Wanted: the plate that holds a sewn textile part against a table top while an air-driven carriage slides it away.

- Datum: the midpoint between two vertical piston rods, 128 mm apart along x. Both end above the plate and are tapped M4 to hold it.
- It presses with 40 N in all on parts up to 300 mm long, which lie under it and to its left.
- At x = 128 stands the knife's guard. The plate should reach close to it, to hold the end that was just cut.
- Underneath it gets 3 mm of glued foam, which needs a flat face free of screw heads.
- Its rear edge carries a glued rubber strip that overlaps it by 17 mm.
- Pushed back 250 mm, its front edge must pass the table's edge, which lies 192 mm behind the rods.
- 40 a year.

The guard and the table's edge give me the outline. The plate's right end is at x = 122, 6 mm from the guard, and with 210 mm of length it covers most of a 300 mm part. Its centre is therefore 17 mm to the right of the rods' midpoint. It is 90 mm deep: after the 250 mm push its front edge stands 205 mm behind the rods' first position, 13 mm past the table's edge.

The rubber strip needs at least 17 mm of flat edge to stick to, and I make the plate 25 mm thick. In 6061 aluminium that weighs 21 × 9 × 2.5 × 2.7 = 1.3 kg, acceptable for the carriage.

It is milled from plate, with corners rounded by 8 mm, and painted. The two screws go in from below with sunk heads, so the foam lies flat over them.

CAD program (CadQuery, mm):

```python
"""Pad. The origin is the centre of its underside, 17 mm to the right of the rods' midpoint; z points up.

SLIDE_X (the rods' midpoint) and PAD_AT (the plate's centre) are places on the whole machine; only their difference in x counts here.
"""

import cadquery as cq

CLEAR = {3: 3.4, 4: 4.5, 5: 5.5, 6: 6.6, 8: 9, 10: 11}
SINK = 2.24  # ISO 10642 head, in diameters
SLIDE_X = 8
PAD_AT = (25, 128)
PAD = (210, 90, 25)
PAD_CYLINDERS = (-64, 64)


w, d, h = PAD
result = (
    cq.Workplane("XY")
    .box(w, d, h, centered=(True, True, False))
    .edges("|Z")
    .fillet(8)
    .faces("<Z")
    .workplane(origin=(0, 0, 0))
    .pushPoints([(SLIDE_X + x - PAD_AT[0], 0) for x in PAD_CYLINDERS])
    .cskHole(CLEAR[4], round(SINK * 4 + 0.05, 1), 90)
)
```
